Under each of a servo motor's two lead outlets, a seal must keep oil mist and lint from passing between a plastic cover and the flat side of the aluminium body. Taking the middle of the cover's front edge as datum, its underside is 16.5 mm long and 32 mm wide, with 3 mm radii at the rear corners. Two 5 mm collars round the screws, 8 mm back and 12.2 mm to each side, stop on the metal and hold the cover 0.8 mm off it. The lead and its grommet need an opening 8.4 mm wide, from the front edge to 12.9 mm back. Under one of the covers a seam in the body crosses 3.5 mm back. Each motor takes two, so 40,000 a year.

The gap is fixed at 0.8 mm by the collars, so the sheet's thickness sets the squeeze. One millimetre gives 20%, or 0.2 mm, which also takes up a small step at the body's seam. NBR stands the machine's oil.

The shape is flat, so it is cut from sheet on a steel-rule die. It follows the cover's edge and is open at the front, a U round the lead's way. The strip behind the opening is 3.6 mm wide.

The holes are 5.2 mm, 0.2 mm over the collars, so that the rubber isn't trapped under them and the collars reach the metal. This leaves only 1.2 mm of rubber between each hole and the outer edge, the narrowest place. The inner corners are rounded by 0.5 mm against tearing.

The model, in CadQuery:

```python
"""Outlet gasket."""

import cadquery as cq

FLANGE_L = 10.5
HOUSING_L = 70.5
SHIELD_L = 15
HOUSING_Z = FLANGE_L
SHIELD_Z = HOUSING_Z + HOUSING_L
CAP_Z = SHIELD_Z + SHIELD_L
LEAD_NOTCH_L = 13.5
COVER_L, COVER_W, COVER_R, COVER_WALL = 16.5, 32, 3, 1.4
RIDGE_R = 5.6
TUNNEL_R = RIDGE_R - COVER_WALL
COVER_SCREW_AT = (8, 12.2)
COVER_STOP_D = 5
FEEDBACK_COVER_Z = 96.6
GASKET_T = 1
SQUEEZE = 0.2

COVER_SCREWS = [(COVER_SCREW_AT[0], side * COVER_SCREW_AT[1]) for side in (1, -1)]
TUNNEL_L = LEAD_NOTCH_L + CAP_Z - FEEDBACK_COVER_Z
GASKET_HOLE = COVER_STOP_D + SQUEEZE

tunnel = cq.Workplane("XY").box(TUNNEL_L, 2 * TUNNEL_R, GASKET_T, centered=(False, True, False))

gasket = (
    cq.Workplane("XY")
    .box(COVER_L, COVER_W, GASKET_T, centered=(False, True, False))
    .cut(tunnel)
    .edges("|Z and (not >X)").fillet(0.5)
    .edges("|Z and >X").fillet(COVER_R)
    .faces(">Z").workplane(origin=(0, 0, 0))
    .pushPoints(COVER_SCREWS)
    .hole(GASKET_HOLE)
)

result = gasket
```
